This part shuts the open underside of a gear motor's terminal block, whose live brass tails end 1 mm above it, and separates them from the earthed casting. With the output shaft's axis as datum, the block is 35 mm wide from 7 to 12.5 mm up, 43 mm to 25.5 mm and 37.6 mm to 28.2 mm, less an arch of 8.2 mm radius round the 12 mm shaft and its set screw, which stands out and sweeps a radius of 7.3 mm. M3 screws clamp both at 21.5 mm left and right, 29 mm up, where the block's posts are 8.8 mm across. The casting supports them there and on a collar 23 mm across round the shaft; under the rest it lies 3 mm lower. The leads leave the block's lower edge 14.2 mm to the right and must be tied there. An 8 mm square earth lug, 0.8 mm thick, lies on a pad level with those under the posts, on one screw at 30.5 mm right and 19 mm up, and must not turn. 60,000 a year.

A flat plate 1.5 mm thick is enough, because the block's screws clamp it against the casting's pads and collar. It follows the block's outline, so it closes the whole underside, and its arch keeps 2.2 mm away from the turning shaft and 0.9 mm outside the set screw's sweep. Two round ears with 3.4 mm holes lie under the posts. Flame-retardant glass-filled nylon insulates the live tails, and a flat part moulds simply at this volume.

Two additions save separate parts. A tongue 3 mm wide runs down from the lower edge beside the leads, and they are tied to it, so a pull does not reach the soldered joints. Its 6 mm head stops the tie from slipping off. The tongue's neck lies outside the collar, where the 3 mm space below lets the tie pass round; only the head laps the collar, by 0.3 mm, and rests on it.

On the right a ledge reaches to 0.2 mm from the earth lug's straight side. If a receptacle twists the lug on its single screw, the lug's corner meets the ledge and stops.

The model, in OpenSCAD:

```openscad
// Block base. It shuts the block and rests on the post pads and the rear collar. The leads are tied to its tongue; its ledge keeps the earth tab from turning.

$fn = 96;

TOP = 29;
EDGE_R = 0.5;
SCREW_X = 21.5;
POSTS = [[-SCREW_X, TOP], [SCREW_X, TOP]];
EARTH = [30.5, 19];
PLAY = 0.1;
MOTOR_SCREW_HOLE = 3.4;
BLOCK_W = 43;
BLOCK_TOP = 25.5;
BLOCK_STEP = 12.5;
BLOCK_BOTTOM = 7;
STEP_W = 35;
BLOCK_WALL = 1.5;
MOULD_DRAFT = 0.6;
POST_D = 8.8;
// the arch clears the set screw
ARCH_R = 8.2;
SOCKET_W = 37.6;
SOCKET_TOP = 28.2;
ENTRY_X = 14.2;
TIE_Y = 3.5;
TIE_W = 3.5;
TONGUE_W = 3;
TONGUE_HEAD = [6, 2];
LUG_D = 8;
eps = 0.01;

// Cutter of radius r at z = 0, widening upward with the mould draft.
module draft_cutter(r, high) {
    slope = tan(MOULD_DRAFT);
    translate([0, 0, -eps])
        cylinder(h = high + 2 * eps, r1 = r - eps * slope, r2 = r + (high + eps) * slope);
}

// Rounded plate from y0 to y1, narrowing upward with the mould draft.
module draft_plate(w, y0, y1, high) {
    hull()
        for (x = [-w / 2 + EDGE_R, w / 2 - EDGE_R], y = [y0 + EDGE_R, y1 - EDGE_R])
            translate([x, y, 0])
                cylinder(h = high, r1 = EDGE_R, r2 = EDGE_R - high * tan(MOULD_DRAFT));
}

// Fillet in the inner corner at [x, y]; it opens toward +x and toward side * y.
module inner_fillet(x, y, side, high) {
    difference() {
        translate([x - EDGE_R, y - EDGE_R, 0])
            cube([2 * EDGE_R, 2 * EDGE_R, high]);
        translate([x + EDGE_R, y + side * EDGE_R, 0])
            draft_cutter(EDGE_R, high);
    }
}

module block_body(high) {
    difference() {
        union() {
            draft_plate(STEP_W, BLOCK_BOTTOM, BLOCK_TOP - EDGE_R, high);
            draft_plate(BLOCK_W, BLOCK_STEP, BLOCK_TOP, high);
            draft_plate(SOCKET_W, BLOCK_STEP + EDGE_R, SOCKET_TOP, high);
            for (m = [0, 1])
                mirror([m, 0, 0]) {
                    inner_fillet(STEP_W / 2, BLOCK_STEP, -1, high);
                    inner_fillet(SOCKET_W / 2, BLOCK_TOP, 1, high);
                }
        }
        draft_cutter(ARCH_R, high);
    }
}

module rounded_rectangle(size) {
    offset(r = EDGE_R)
        square([size[0] - 2 * EDGE_R, size[1] - 2 * EDGE_R], center = true);
}

difference() {
    union() {
        block_body(BLOCK_WALL);
        linear_extrude(BLOCK_WALL) {
            for (p = POSTS)
                translate(p) circle(d = POST_D);
            translate([ENTRY_X, TIE_Y - TIE_W / 2]) {
                translate([-TONGUE_W / 2, -EDGE_R])
                    square([TONGUE_W, BLOCK_STEP + EDGE_R]);
                translate([0, -TONGUE_HEAD[1] / 2])
                    rounded_rectangle(TONGUE_HEAD);
            }
            translate([EARTH[0] - LUG_D - 2 * PLAY, EARTH[1]])
                rounded_rectangle([LUG_D, LUG_D]);
        }
    }
    for (p = POSTS)
        translate([p[0], p[1], -eps])
            cylinder(h = BLOCK_WALL + 2 * eps, d = MOTOR_SCREW_HOLE);
}
```
